Design the C itself for an X-ray C-arm: an arc that slides ±45° through a roller holder. Datum: its centre and middle plane; angles from its middle, plus toward the tube.

- Two steel races, 50 × 16 mm, lie flush at radius 1,000 mm, from 45 to 95 mm each side of the middle plane. One roller can load a race with 8.5 kN.
- Between them lies a toothed belt, 75 × 2.7 mm, 0.3 mm proud.
- Holder rollers stand at ±10.5°. Fixed parts start 78 mm from the middle plane.
- Intensifier bracket, about 110 kg, its centre 480 mm aside: seats at radius 870 mm, M10 at −32.5° and −47.5°, ±52 mm.
- Tube arm, about 80 kg, on the plus end: M12 at ±48 mm, 30 and 110 mm below the back.
- Flanks: M10 stop pins at radius 954 mm, ±59.5°; switch cams centred at 951 mm, ±51.6°, each on two M4 44 mm apart, on the flank away from the intensifier.
- Leads of up to 22 mm run inside and leave inward at −26° and −54°.

Thirty a year.

Rolling a hollow extrusion gives the long curved box without a weld. It is 6061, rolled in the softer T4 temper, aged to T6 afterwards, then drilled in a jig.

The span is 122°. At 45° of slide the outer rollers stand at 55.5°, which leaves length for the stops and belt ends. The section is 144 mm wide, 6 mm clear of the fixed parts on each side, and 130 mm deep to meet the bracket's seats.

Open rebates take the races, and a groove 2.4 mm deep takes the belt. The hollow is wide only at mid-depth and narrows toward back and inner face. That leaves solid metal where the race, bracket and end screws are tapped blind, while the flank wall is 7 mm. The same hollow is the cable duct, opened by two 40 mm holes in the inner face.

The hanging 110 kg twists the arc with 110 × 9.81 × 0.48 = 520 N m, which a closed section takes far better than an open one.

CAD program (CadQuery, mm):

```python
"""Frontal arc. Its middle lies on +y, and z points away from the intensifier."""

import math
import cadquery as cq

PITCH = {4: 0.7, 10: 1.5, 12: 1.75}  # tapped sizes
SLEEVED_STOP = (20, 20, 12)  # steel pin in a polyurethane sleeve: diameter, height, length of its M10 stud
ARC_DEPTH, ARC_HALF = 130, 72
ARC_VOID = [(30, -11), (40, -50), (65, -58), (65, -88), (40, -97), (32, -123)]  # half the hollow, (across, below the back)
FRONTAL_R, FRONTAL_SPAN = 1000, (-61, 61)
HOLDER_LEAN = 50  # the frontal holder stands so far up from the rotation axis: the arc then ends high, and swings clear of the floor
BED_AT = HOLDER_LEAN - 90  # where the frontal beam passes its arc
ARC_RANGE, ARC_TRIP, ARC_OVERRUN = (-45, 45), 0.5, 1.5  # switch and stop lie so far beyond the range
RACE_HIGH, RACE_WIDE, RACE_OUT = 16, 50, 95  # the bright rails: each lies in an open rebate, flush with the arc's back
RACE_SCREW_AT, RACE_SCREW_PITCH = 60, 100  # M10, class 10.9; the worst roller load, 8.5 kN, pulls one with 24 kN against 30 of preload
BELT_WIDE = 75
BELT_T = 2.7
BELT_PROUD = 0.3
BELT_GROOVE = BELT_T - BELT_PROUD
CLAMP_FROM_END = 55
END_SCREWS = [(w, u) for w in (-48, 48) for u in (-30, -110)]  # M12 in the corners of the section
SENSOR_DEPTH, LIMIT_CAM, LIMIT_CAM_SCREWS = -49, (70, 20, 4), 22  # a steel cam on the flank keeps each limit switch open right up to the stop
ARC_STOP_DEPTH = -46
ARC_CABLE_HOLE = 40
GUARD_PAST = 34
FRONTAL_HOLDER = dict(r=FRONTAL_R, rollers=10.5, switch=4)
BRACKET_SCREW_AT = 7.5
BRACKET_SCREW_ASIDE = 52
WAYS = {"+x": (0, 90, 0), "-x": (0, -90, 0), "+y": (-90, 0, 0), "-y": (90, 0, 0), "+z": (0, 0, 0), "-z": (180, 0, 0)}


def both(value, middle=0):
    return (middle - value, middle + value)


def on_arc(r, angle, z=0, way="+z"):
    return cq.Location((0, 0, 0), (0, 0, 1), -angle) * cq.Location((0, r, z), WAYS[way])


def arc_angle(length, r):
    return math.degrees(length / r)


def symmetric(right):
    return [*right, *((-w, u) for w, u in reversed(right))]


def placed(tool, places):
    return cq.Compound.makeCompound([tool.val().moved(place) for place in places])


def drill(places, d, deep):
    return placed(cq.Workplane("XY").circle(d / 2).extrude(-deep), places)


def tap(places, size, deep):
    """A blind thread, drawn at its major diameter, with the tap drill's hole and point under it."""
    pitch = PITCH[size]
    d = round(size - pitch, 1)
    end = deep + 3 * pitch
    tool = (
        cq.Workplane("XZ")
        .polyline([(0, 0), (size / 2, 0), (size / 2, -deep), (d / 2, -deep), (d / 2, -end), (0, -end - 0.3 * d)])
        .close()
        .revolve(360, (0, 0, 0), (0, 1, 0))
    )
    return placed(tool, places)


def arc_section():
    """Outline and hollow of the extrusion as (across, below the back)."""
    rebate = RACE_OUT - RACE_WIDE - 0.5
    right = [(BELT_WIDE / 2 + 0.5, -BELT_GROOVE), (BELT_WIDE / 2 + 0.5, 0), (rebate, 0), (rebate, -RACE_HIGH), (ARC_HALF, -RACE_HIGH), (ARC_HALF, 5 - ARC_DEPTH), (ARC_HALF - 5, -ARC_DEPTH)]
    return symmetric(right), symmetric(ARC_VOID)


def swept(section, r, span):
    """Revolves a section (across, below the back) from one end of an arc to the other."""
    return (
        cq.Workplane("XZ")
        .polyline([(r + u, w) for w, u in section])
        .close()
        .revolve(span[1] - span[0], (0, 0, 0), (0, 1, 0))
        .rotate((0, 0, 0), (0, 0, 1), 90 - span[1])
    )


def arc_ends(r, span):
    """A frame on each end face: z out of it, y outward from the arc's back."""
    return [on_arc(r, span[0], way="-x"), on_arc(r, span[1], way="+x")]


END_SPOTS = [cq.Location((w, u, 0)) for w, u in END_SCREWS]
CAM_SPOTS = [cq.Location((x, 0, 0)) for x in both(LIMIT_CAM_SCREWS)]


def race_screws(r, span, w):
    """Evenly spaced, the first and the last under the belt's clamps."""
    first, last = span[0] + arc_angle(CLAMP_FROM_END, r), span[1] - arc_angle(CLAMP_FROM_END, r)
    steps = round((last - first) / arc_angle(RACE_SCREW_PITCH, r))
    return [on_arc(r - RACE_HIGH, first + (last - first) * k / steps, w, "+y") for k in range(steps + 1)]


def guard_end(holder):
    return holder["rollers"] + arc_angle(GUARD_PAST, holder["r"])


def arc_stops(holder):
    """Sleeved stops in both flanks, which meet the ends of the holder's guards beyond the limit switches."""
    r = holder["r"] + ARC_STOP_DEPTH
    angle = guard_end(holder) + ARC_RANGE[1] + ARC_OVERRUN + arc_angle(SLEEVED_STOP[0] / 2, r)
    return [on_arc(r, side * angle, w, way) for w, way in ((-ARC_HALF, "-z"), (ARC_HALF, "+z")) for side in (-1, 1)]


def limit_cams(holder):
    r = holder["r"] + SENSOR_DEPTH
    return [on_arc(r, side * (holder["switch"] + ARC_RANGE[1] + ARC_TRIP + arc_angle(LIMIT_CAM[0] / 2, r)), ARC_HALF) for side in (-1, 1)]


def arc(r, span, holder):
    section, hollow = arc_section()
    return (
        swept(section, r, span)
        .cut(swept(hollow, r, span))
        .cut(tap([end * place for end in arc_ends(r, span) for place in END_SPOTS], 12, 26))
        .cut(tap([place for w in both(RACE_SCREW_AT) for place in race_screws(r, span, w)], 10, 22))
        .cut(tap([cam * place for cam in limit_cams(holder) for place in CAM_SPOTS], 4, 10))
        .cut(tap(arc_stops(holder), 10, SLEEVED_STOP[2] + 3))
    )


def inner_face(r, angles, off=1, w=0):
    return [on_arc(r - ARC_DEPTH - off, angle, w, "-y") for angle in angles]


SLIDE_OUTLET, CAMERA_OUTLET = both(14, BED_AT)  # where their leads leave the frontal arc
FRONTAL_CABLE_HOLES = inner_face(FRONTAL_R, (SLIDE_OUTLET, CAMERA_OUTLET))
BRACKET_SPOTS = [place for w in both(BRACKET_SCREW_ASIDE) for place in inner_face(FRONTAL_R, both(BRACKET_SCREW_AT, BED_AT), 0.03, w)]
CABLE_HOLE_DEEP = 22

result = (
    arc(FRONTAL_R, FRONTAL_SPAN, FRONTAL_HOLDER)
    .cut(tap(BRACKET_SPOTS, 10, 23))
    .cut(drill(FRONTAL_CABLE_HOLES, ARC_CABLE_HOLE, CABLE_HOLE_DEEP))
)
```
